A test table's leg stands on two bearing blocks, and each block needs a firm, accurate footing in the 15 mm deck of a welded mild steel base.

- The block's sole is 50 × 200 mm. From its centre, two M16 bolts lie at ±84 mm and two 12 mm m6 locating pins at ±60 mm along its length.
- The bolts reach 26 mm below the sole; the pins go 12 mm in.
- The footing's top starts level with the deck. All four in a base must end in one plane after the frame is welded and stress relieved.
- Load per block: 39 kN up or down, 14 kN along the sole, and up to 8 kN across it.
- Ribs under the deck leave at least 45 mm on either side of the centre line, and 140 mm lengthwise.
- Indoors, with splashes. 48 a year.

Once milled, the deck would leave only 13 mm for M16 threads, less than their diameter, so this is a local 25 mm pad let into it. S235 welds readily to the deck. It is laser-cut to 80 × 230 mm with 10 mm corners.

Welding would spoil a finished face, so the seat is cut afterwards, with all four pads in one set-up. It is 2 mm deep and 60 × 210 mm, which leaves 5 mm round the sole. Its 11 mm corner radii still clear the block's square corners.

That leaves 23 mm for the M16 threads, tapped right through so the bolts can pass. Each bolt sees about 39/2 = 20 kN of pull, before the loads along and across the sole add their share. The pin holes are reamed to 11.97 mm for a press fit and stop 13 mm below the seat, so a pin can't drop through into the base.

The part in build123d (millimetres):

```python
"""Deck pad. Its underside is z = 0, its length lies along y, and the block's sole rests at z = 23."""

from build123d import *

PAD_T = 25
DECK_PAD_W, DECK_PAD_L, DECK_PAD_R = 80, 230, 10  # each is pushed into a corner of its window in the deck, and lies flush
SEAT_DEPTH, SEAT_MARGIN = 2, 5  # the blocks' seats are milled once the weldments are stress relieved
BLOCK_FOOT = 200
BLOCK_BOLT = 16
DOWEL_DEPTH = 13
DOWEL_X = 60
DOWEL_TIGHT = 11.97
BLOCK_T = 50
BLOCK_BOLT_X = 84
POCKET_R = 11
HIGH = (Align.CENTER, Align.CENTER, Align.MAX)
SIDES = (1, -1)


def at_height(points, z):
    return Locations(*[(x, y, z) for x, y in points])


def dowel_hole(d, depth=DOWEL_DEPTH):
    """Blind and reamed; it ends in the point of a 118 deg drill."""
    Cylinder(d / 2, depth, align=HIGH, mode=Mode.SUBTRACT)
    with Locations((0, 0, -depth)):
        Cone(0, d / 2, 0.3 * (d - 0.2), align=HIGH, mode=Mode.SUBTRACT)


DECK_PAD_BOLTS, DECK_PAD_DOWELS = ([(0, side * y) for side in SIDES] for y in (BLOCK_BOLT_X, DOWEL_X))


def block_seats(thickness, *places):
    """Milled seats of blocks whose shaft lies along x."""
    with BuildSketch() as seats:
        with Locations(*places):
            RectangleRounded(thickness + 2 * SEAT_MARGIN, BLOCK_FOOT + 2 * SEAT_MARGIN, POCKET_R)
    return seats.sketch


def deck_pad_seat():
    return block_seats(BLOCK_T, (0, 0))


with BuildPart() as pad:
    with BuildSketch():
        RectangleRounded(DECK_PAD_W, DECK_PAD_L, DECK_PAD_R)
    extrude(amount=PAD_T)
    extrude(Pos(0, 0, PAD_T) * deck_pad_seat(), SEAT_DEPTH, dir=(0, 0, -1), mode=Mode.SUBTRACT)
    with Locations(*DECK_PAD_BOLTS):
        Hole(BLOCK_BOLT / 2)
    with at_height(DECK_PAD_DOWELS, PAD_T - SEAT_DEPTH):
        dowel_hole(DOWEL_TIGHT)

result = pad.part
```
